This beam is the track of a hanging robot carriage. It hangs from two supports 3,652 mm apart, whose faces lie 220 mm above the beam's underside, with a 20 mm welded seat between. Guide bars on both sides are held by 32 M8 screws each, 136 mm apart, 50 mm above the underside. Under the beam a rack takes 24 M8 screws 169.6 mm apart, 67 mm from the middle. Bars and rack stand on pads over a 4.5 mm resin bed, which takes up a bow of 3 mm; the side pads' backs are 309 mm apart. At each end a buffer bracket's M12 screws reach 2,171 mm from mid-length. Two switch dogs under the beam, 1,860 mm from mid-length, take two M8 screws each. Four cable tray arms on one side take two M8 screws each, 173 mm above the underside, and three conduit clips take one M6 screw each. The carriage weighs 470 kg and twists the beam with up to 2.4 kN m in normal work. Midway, it may sag by 0.5 mm under the carriage and twist by 1 arcmin. A hundred are built yearly.

The twist calls for a closed section. The pads and their beds leave 300 mm of width, and the supports leave 200 mm of height above the underside once the seat is in. That is a stock rectangular tube, 300 x 200 mm.

With a 10 mm wall, the sag is 4,611 x 3,652³ / (48 x 210,000 x 6.39x10⁷) = 0.35 mm. The torsion constant is 1.27x10⁸ mm⁴, so half the moment over half the span twists it by 0.7 arcmin. Both hold.

The tube is S235, sawn to 4,480 mm, which leaves 69 mm beyond the last buffer screws. Nothing on it is planed, because the resin beds take up its bow, up to 3 mm. Stock tube may bow by 0.15 to 0.2% of its length, 7 to 9 mm here, so each tube is picked or pressed straight to 3 mm before it is drilled. All screws go into threads cut through the 10 mm wall, eight turns for an M8, so nobody has to reach inside. One reamed 5 mm hole in the underside takes a gauge pin for setting the carriage's zero.

The model, in build123d:

```python
"""Beam; x from its mid-length, z up from the carriage's underside, which lies 85 mm below the beam's underside."""

import math
from dataclasses import dataclass, replace
from functools import cache
from build123d import *

METRIC = {3: (0.5, 3.4, 6.5, 5.5, 2.5), 4: (0.7, 4.5, 8, 7, 3), 5: (0.8, 5.5, 10, 8.5, 4), 6: (1, 6.6, 11, 10, 5), 8: (1.25, 9, 15, 13, 6),
          10: (1.5, 11, 18, 16, 8), 12: (1.75, 13.5, 20, 18, 10), 16: (2, 17.5, 26, 24, 14), 20: (2.5, 22, 33, 30, 17)}
LEAD = 0.5  # chamfer at the mouth of each seat


@dataclass(frozen=True)
class Hole:
    """Like holes that open on the plane `at`, whose z points out of the metal."""
    at: Plane
    d: float
    depth: float
    points: tuple = ((0, 0),)
    thread: float = 0  # tapped length; d is then the thread's size
    fit: bool = False  # H7, with a lead-in
    through: bool = False
    above: float = 0  # metal that is cleared over the mouth
    fine: float = 0  # pitch of a fine thread
    ramp: float = 0  # width of a 30 degree lead-in for an O-ring

    def pitch(self):
        return self.fine or METRIC[self.d][0]

    def on(self, plane):
        return replace(self, at=Plane(plane.location * self.at.location))

    def reversed(self):
        """A through hole, seen from its other end."""
        return replace(self, at=flipped(self.at.offset(-self.depth)), points=tuple((x, -y) for x, y in self.points), above=0)

    def mouths(self):
        return [self.at.location * Pos(*p) for p in self.points]


@dataclass(frozen=True)
class Bolts:
    """A screwed joint on the plane `at`, whose z points to the heads."""
    at: Plane
    points: tuple
    size: int
    length: int
    grip: float
    sink: float = 0
    head: str = "ISO4762"

    def on(self, plane):
        return replace(self, at=Plane(plane.location * self.at.location))

    def clear(self, grip=None):
        return Hole(self.at.offset(grip or self.grip), METRIC[self.size][1], grip or self.grip, self.points, through=True, above=self.sink)

    def counterbore(self):
        return Hole(self.at.offset(self.grip + self.sink), METRIC[self.size][2], self.sink, self.points)

    def tapped(self, through=0):
        pitch = METRIC[self.size][0]
        thread = math.ceil(self.length - self.grip + 1.5 * pitch)
        return Hole(self.at, self.size, through or thread + 2 * pitch, self.points, through or thread, through=bool(through))

    def seats(self):
        return [self.at.offset(self.grip).location * Pos(*p) for p in self.points]


def grid(xs, ys):
    return tuple((x, y) for x in xs for y in ys)


def in_row(count, pitch):
    return tuple(((k - (count - 1) / 2) * pitch, 0) for k in range(count))


def both(*values):
    return [s * v for v in values for s in (-1, 1)]


def rectangle(x0, x1, y0, y1, radius=0):
    return [(x0, y0, radius), (x1, y0, radius), (x1, y1, radius), (x0, y1, radius)]


def facing(way, x=0, y=0, z=0):
    """The plane through a point whose z is the named axis."""
    normal = {"X": Vector(1, 0, 0), "Y": Vector(0, 1, 0), "Z": Vector(0, 0, 1)}[way[1]] * (1 if way[0] == "+" else -1)
    return Plane((x, y, z), x_dir=(0, 1, 0) if way[1] == "X" else (1, 0, 0), z_dir=normal)


def flipped(plane):
    return Plane(plane.origin, x_dir=plane.x_dir, z_dir=-plane.z_dir)


COLUMN_APART = 3652
CLIP_BOLTS = Bolts(Plane.XY, ((0, 0),), 6, 10, 1.5)
BEAM_MID = 571
BEAM_LENGTH = 4480
BEAM_WIDTH = 300
BEAM_HIGH = 200
BEAM_WALL = 10
BEAM_CORNER = 15
BEAM_Z = 85
RAIL, RAIL_Z, RAIL_PITCH, RAIL_HOLES = 40, 135, 136, 32
RACK_MODULE, RACK_TEETH, RACK_FACE, RACK_BACK, RACK_Y, RACK_COUNT, RACK_HOLES = 3, 108, 30, 27, 53, 4, 6  # pitch line at RACK_Y; the lengths butt in a gap, set with a companion rack
RACK_LENGTH = RACK_TEETH * RACK_MODULE * math.pi
RACK_EDGE = 2 - RACK_FACE / 2
RAIL_PAD = 20
RACK_PAD = 15
BED = 4.5
RAIL_BOLTS = Bolts(Plane.XY.offset(-RAIL_PAD - BED), in_row(RAIL_HOLES, RAIL_PITCH), 8, 65, RAIL_PAD + BED + RAIL - 9, 9)
RACK_BOLTS = Bolts(Plane.XY.offset(-RACK_PAD - BED), in_row(RACK_COUNT * RACK_HOLES, RACK_LENGTH / RACK_HOLES), 8, 50, RACK_PAD + BED + RACK_FACE - 9, 9)
BUFFER_FACE = 1986
BUFFER_Y = -35
BUFFER_LENGTH = 60
BUFFER_THICK = 20
BUFFER_BOLTS = Bolts(Plane.XY, grid((55, 125), both(34)), 12, 30, BUFFER_THICK)
DOG_X = 1860
DOG_Y = -112
DOG_BOLTS = Bolts(Plane.XY, grid(both(85), [0]), 8, 20, 11, 9)
TRAY_JOINT_X = -781
TRAY_ARM_PITCH = 880
TRAY_FOOT_THICK = 6
TRAY_ARM_BOLTS = Bolts(Plane.XY, grid((12, 44), [258]), 8, 16, TRAY_FOOT_THICK)
PINION_TEETH = 30
PINION_AT = (-422, RACK_Y - RACK_MODULE * PINION_TEETH / 2)
GAUGE = 5
GAUGE_DEPTH = 7
RAIL_GAUGE = (-300, 120)


def gauge_hole(way, x, y, z, through=0):
    return Hole(facing(way, x, y, z), GAUGE, through or GAUGE_DEPTH, fit=True, through=bool(through))


BEAM_GAUGE = gauge_hole("-Z", RAIL_GAUGE[0] - BEAM_MID, RAIL_GAUGE[1], BEAM_Z, BEAM_WALL)


def runs(points):
    """A closed outline as (start, middle, end) runs; middle is None on a straight. A corner's third value is its radius, or its chamfer if negative."""
    ends = []
    for k, corner in enumerate(points):
        here, size = Vector(*corner[:2]), corner[2] if len(corner) > 2 else 0
        back, on = ((Vector(*points[j % len(points)][:2]) - here).normalized() for j in (k - 1, k + 1))
        half = math.radians(back.get_angle(on)) / 2
        leg = size / math.tan(half) if size > 0 else -size
        middle = here + (back + on).normalized() * size * (1 / math.sin(half) - 1) if size > 0 else None
        ends.append((here + back * leg, middle, here + on * leg))
    joined = [run for a, b in zip(ends, ends[1:] + ends[:1]) for run in (a, (a[2], None, b[0]))]
    return [run for run in joined if (run[0] - run[2]).length > 1e-6]


def outline(points, at=Plane.XY):
    return at * Face(Wire([Edge.make_three_point_arc(a, m, b) if m else Edge.make_line(a, b) for a, m, b in runs(points)]))


def prism(points, z0, z1, at=Plane.XY, mode=Mode.ADD, taper=0):
    """Extrudes an outline from z0 to z1 of a plane."""
    face = at.offset(z0) * (points if isinstance(points, Face) else outline(points))
    way = at.z_dir * math.copysign(1, z1 - z0)
    return extrude(face if face.normal_at().dot(way) > 0 else -face, abs(z1 - z0), taper=taper, mode=mode)


def half_section(profile, at):
    return outline(profile, Plane(at.origin, x_dir=at.x_dir, z_dir=-at.y_dir))


def drill(*holes):
    """Cuts holes; a thread stands at its major diameter, with the tap drill's hole below it."""
    tools = []
    for h in holes:
        r, lead = h.d / 2, h.ramp or LEAD * h.fit
        wall = [(r + lead, h.above), (r + lead, 0), (r, -lead / math.tan(math.radians(30 if h.ramp else 45)))][not h.above:] if lead else [(r, h.above)]
        if 0 < h.thread < h.depth:
            wall += [(r, -h.thread), (r := r - h.pitch() / 2, -h.thread)]
        tool = Solid.revolve(half_section([(0, h.above), *wall, (r, -h.depth), (0, -h.depth)], Plane.XY), 360, Axis.Z)
        tools += [mouth * tool for mouth in h.mouths()]
    add(tools, mode=Mode.SUBTRACT)


BUFFER_FEET = [Plane((s * (BUFFER_FACE + BUFFER_LENGTH), BUFFER_Y, BEAM_Z), x_dir=(s, 0, 0), z_dir=(0, 0, -1)) for s in (-1, 1)]
DOGS = [facing("-Z", s * DOG_X, DOG_Y, BEAM_Z) for s in (-1, 1)]
BEAM_CLIPS = [facing("+Z", 1250, -20, BEAM_Z + BEAM_HIGH), Plane((COLUMN_APART / 2, BEAM_WIDTH / 2, 220), x_dir=(1, 0, 0), z_dir=(0, 1, 0)), facing("+Z", 1100, 100, BEAM_Z + BEAM_HIGH)]
TRAY_FEET = [facing("-Y", TRAY_JOINT_X + x, -BEAM_WIDTH / 2) for x, _ in in_row(4, TRAY_ARM_PITCH)]
RAIL_SEATS = [Plane(Rot(0, 0, a) * facing("-Y", 0, -BEAM_WIDTH / 2 - BED - RAIL_PAD, RAIL_Z).location) for a in (0, 180)]
RACK_SEAT = facing("-Z", math.remainder(PINION_AT[0] - BEAM_MID, RACK_MODULE * math.pi), RACK_Y + RACK_BACK + RACK_EDGE, BEAM_Z - BED - RACK_PAD)  # a gap stands at the pinion
BEAM_TAPS = [bolts.tapped(BEAM_WALL).on(seat) for bolts, seats in ((RAIL_BOLTS, RAIL_SEATS), (RACK_BOLTS, [RACK_SEAT]), (BUFFER_BOLTS, BUFFER_FEET), (DOG_BOLTS, DOGS), (TRAY_ARM_BOLTS, TRAY_FEET),
                                                                   (CLIP_BOLTS, BEAM_CLIPS)) for seat in seats]


def beam_outline(inset=0):
    return rectangle(-BEAM_WIDTH / 2 + inset, BEAM_WIDTH / 2 - inset, BEAM_Z + inset, BEAM_Z + BEAM_HIGH - inset, BEAM_CORNER - inset)


@cache
def make_beam():
    with BuildPart() as part:
        prism(beam_outline(), -BEAM_LENGTH / 2, BEAM_LENGTH / 2, Plane.YZ)
        prism(beam_outline(BEAM_WALL), -BEAM_LENGTH / 2, BEAM_LENGTH / 2, Plane.YZ, Mode.SUBTRACT)
        drill(*BEAM_TAPS, BEAM_GAUGE)
    return part.part


result = make_beam()
```
